- Metallic accent on the rear top panel of a robot vacuum. It carries on a stripe 107 mm wide that ends on the lid just ahead.
- Datum: the robot's vertical axis, with y to the rear. The panel's top is flat.
- The panel's front edge is bevelled; the flat starts at y = 105.3.
- A turret passes through the panel in a notch of radius 46.8, centred at y = 107.
- The panel's tail ends on a radius of 166 about the datum. It is at least 58 wide to each side, with corners of 4 and a top edge rounded by 0.8.
- It is wiped with damp cloths and brushed by fingers. It carries no load and may stand no more than 0.4 mm proud.
- 300,000 a year.

This is a coloured surface and nothing more, so I cut it from coated, self-adhesive polycarbonate film 0.25 mm thick. That stays within the 0.4 mm allowed.

The sides run straight at 53.5 mm from the middle, in line with the stripe on the lid. The front edge stops at y = 105.7, 0.4 mm behind the start of the bevel, because film bent over a bevel would lift. At the rear it ends on a radius of 164.8. That is 1.2 mm inside the panel's edge, so the film lies wholly on the flat and clear of the 0.8 mm rounding. The two rear corners have a radius of 2.8 mm, so no sharp tip is left there to peel.

The inner edge follows the turret's notch at a radius of 47.2 mm, 0.4 mm outside it. What remains is a C, 10.6 mm wide behind the turret and 6.3 mm at its narrowest beside it.

Those two margins are for cutting and placing, and match the 0.4 mm that the rear edge keeps from its rounding. Without them, a film that sits 0.2 mm off would hang over the bevel or the notch by as much, and a cloth or finger would lift it there. The four corners at the C's front ends have a radius of 1 mm, because square tips would peel in the same way.

CAD program (build123d, mm):

```python
"""Panel trim."""

from functools import cache
from math import acos, atan2, cos, degrees, dist, radians, sin
from build123d import *

def polar(radius, angle, centre=(0, 0)):
    return centre[0] + radius * cos(radians(angle)), centre[1] + radius * sin(radians(angle))


DRAFT, PLAIN_WALL = 0.6, 3  # degrees; walls up to 3 high go without
RADIUS = 175
LID_EDGE = 1.2
SEAM_Y, SEAM_GAP, SEAM_BEVEL = 104, 1, 0.8
TAB_R = 166
TAB_CORNER = 4
STRIPE_R, FILM = 53.5, 0.25
TURRET_Y = 107
COLLAR_R = 46
NOTCH_R = 46.8
MARGIN, TIP_R = 0.4, 1  # room for cutting and placing at the bevel and the notch; radius of the corners at the C's front ends


def outline(*corners):
    """A polygon; a corner's third number is its radius."""
    with BuildSketch(mode=Mode.PRIVATE) as sketch:
        Polygon(*[corner[:2] for corner in corners], align=None)
        for x, y, radius in (corner for corner in corners if len(corner) > 2 and corner[2]):
            fillet(sketch.vertices().sort_by_distance((x, y, 0))[0], radius)
    return sketch.sketch


def rect(x0, x1, y0, y1, radius=0):
    return outline((x0, y0, radius), (x1, y0, radius), (x1, y1, radius), (x0, y1, radius))


def discs(spots, diameter, bore=0):
    with BuildSketch(mode=Mode.PRIVATE) as sketch:
        with Locations(*spots):
            Circle(diameter / 2)
            if bore:
                Circle(bore / 2, mode=Mode.SUBTRACT)
    return sketch.sketch


def hull(circles, more=0):
    """The outline that a belt takes round circles, each (centre, radius)."""
    circles, tangents = [(c, r + more) for c, r in circles], []
    for (a, ra), (b, rb) in ((p, q) for p in circles for q in circles if p is not q):
        normal = degrees(atan2(b[1] - a[1], b[0] - a[0]) - acos((ra - rb) / dist(a, b))) % 360
        out = polar(1, normal)
        if all((c[0] - a[0]) * out[0] + (c[1] - a[1]) * out[1] + r <= ra + 1e-6 for c, r in circles):
            tangents.append((normal, polar(ra, normal, a), b, rb))
    tangents.sort()
    with BuildSketch(mode=Mode.PRIVATE) as sketch:
        with BuildLine():
            for (normal, start, centre, radius), following in zip(tangents, tangents[1:] + tangents[:1]):
                Line(start, polar(radius, normal, centre))
                CenterArc(centre, radius, normal, (following[0] - normal) % 360)
        make_face()
    return sketch.sketch


def bar(a, b, width):
    return hull([(a, width / 2), (b, width / 2)])


def prisms(sketch, z0, z1, draft=None, edge=0):
    """A sketch's faces, extruded from z0 to z1. They narrow on the way by the draft, and end in an edge of that radius."""
    draft = DRAFT * (abs(z1 - z0) > PLAIN_WALL + 1e-6) if draft is None else draft
    solids = [Solid.extrude(Pos(0, 0, z0) * face, (0, 0, z1 - z0)) for face in sketch.faces()]
    if draft:
        neutral = Plane((0, 0, z0), z_dir=(0, 0, z1 - z0))
        solids = [solid.draft([face for face in solid.faces() if abs(face.normal_at().Z) < 0.5], neutral, draft) for solid in solids]
    return [solid.fillet(edge, solid.edges().filter_by_position(Axis.Z, z1 - 0.01, z1 + 0.01)) for solid in solids] if edge else solids


def pad(sketch, z0, z1, draft=None, mode=Mode.ADD, plane=Plane.XY, edge=0):
    add([plane.location * solid for solid in prisms(sketch, z0, z1, draft, edge)], mode=mode)


TURRET = [(0, TURRET_Y)]


def stripe(y0, y1):
    with BuildSketch(mode=Mode.PRIVATE) as sketch:
        add(bar((0, 0), (0, RADIUS), 2 * STRIPE_R))
        Circle(TAB_R - LID_EDGE, mode=Mode.INTERSECT)
        fillet([corner for corner in sketch.vertices() if corner.Y > SEAM_Y and abs(corner.X) > COLLAR_R], TAB_CORNER - LID_EDGE)
        add(discs(TURRET, 2 * (NOTCH_R + MARGIN)), mode=Mode.SUBTRACT)
        add(rect(-RADIUS, RADIUS, y0, y1), mode=Mode.INTERSECT)
        fillet([corner for corner in sketch.vertices() if corner.Y < y0 + 0.01], TIP_R)
    return sketch.sketch


@cache
def make_panel_trim():
    with BuildPart() as trim:
        pad(stripe(SEAM_Y + SEAM_GAP / 2 + SEAM_BEVEL + MARGIN, RADIUS), 0, FILM)
    return trim.part


result = make_panel_trim()
```
